The front of a three-jaw gripper has an open well in the middle, where a greased mechanism moves. This part covers it. Datum: centre of the seat that it lies on, z outwards.

- Seat: a round recess 31 mm across and 2 mm deep in an aluminium body.
- Three jaws pass through at 30°, 150° and 270°. Each has a neck 8 mm wide; its inner end is 9.8 mm from the centre when shut, and it slides outwards from there.
- Three M3 threads in the seat, on a 22 mm circle at 90°, 210° and 330°, for countersunk ISO 7046 screws.
- The mechanism rises to 0.38 mm below the seat, so nothing may project downwards.
- Gripper fingers sweep 5 mm above the seat.
- No working load; it comes off for repairs. Dry indoor air. 5,000 are needed a year.

With no load to carry, a flat sheet is enough. At 5,000 a year a small two-station die pays, so the plate is pierced and blanked from 2 mm stainless 304, countersunk in a jig and blackened.

Two millimetres fills the recess flush. It also takes the whole countersink, which is 6.3 mm across and 1.45 mm deep.

The disc is 30.7 mm across, 0.15 mm clear of the recess all round. Three slots 8.6 mm wide start 9 mm from the centre. They clear the necks by 0.3 mm on each side and by 0.8 mm at the inner end. The corners are rounded to 0.8 mm.

The part in FreeCAD (millimetres):

```python
"""End plate."""

import FreeCAD as App
import Part
from FreeCAD import Vector
import math

CLEARANCE_HOLE = {3: 3.4, 4: 4.5, 5: 5.5}
JAW_ANGLES = (270, 30, 150)
BETWEEN_JAWS = (90, 210, 330)
JAW_W = 8
PLATE_SEAT_D, PLATE_SCREW_CIRCLE = 31, 22
PLATE_T = 2
PLATE_D, PLATE_SLOT_W, PLATE_SLOT_R, PLATE_CORNER = PLATE_SEAT_D - 0.3, JAW_W + 0.6, 9, 0.8
PLATE_M = 3
SINK_D = 6.3
ORIGIN, Z_AXIS = Vector(0, 0, 0), Vector(0, 0, 1)


def polar(radius, angle, z=0):
    return Vector(radius * math.cos(math.radians(angle)), radius * math.sin(math.radians(angle)), z)


# The disc's seam is turned into a slot, so that it leaves no edge on the rim
plate = Part.makeCylinder(PLATE_D / 2, PLATE_T).rotated(ORIGIN, Z_AXIS, JAW_ANGLES[1])
slot = Part.makeBox(PLATE_D, PLATE_SLOT_W, PLATE_T, Vector(PLATE_SLOT_R, -PLATE_SLOT_W / 2, 0))
for angle in JAW_ANGLES:
    plate = plate.cut(slot.rotated(ORIGIN, Z_AXIS, angle))

# The upright edges are the corners of the slots
corners = [e for e in plate.Edges if e.BoundBox.ZLength > PLATE_T / 2]
plate = plate.makeFillet(PLATE_CORNER, corners)

# A 90 degree countersink is as deep to its tip as its radius
sink_depth = SINK_D / 2
for angle in BETWEEN_JAWS:
    hole = Part.makeCylinder(CLEARANCE_HOLE[PLATE_M] / 2, PLATE_T + 2, polar(PLATE_SCREW_CIRCLE / 2, angle, -1))
    sink = Part.makeCone(0, SINK_D / 2, sink_depth, polar(PLATE_SCREW_CIRCLE / 2, angle, PLATE_T - sink_depth))
    plate = plate.cut(hole).cut(sink)

result = plate
Part.show(result)
```
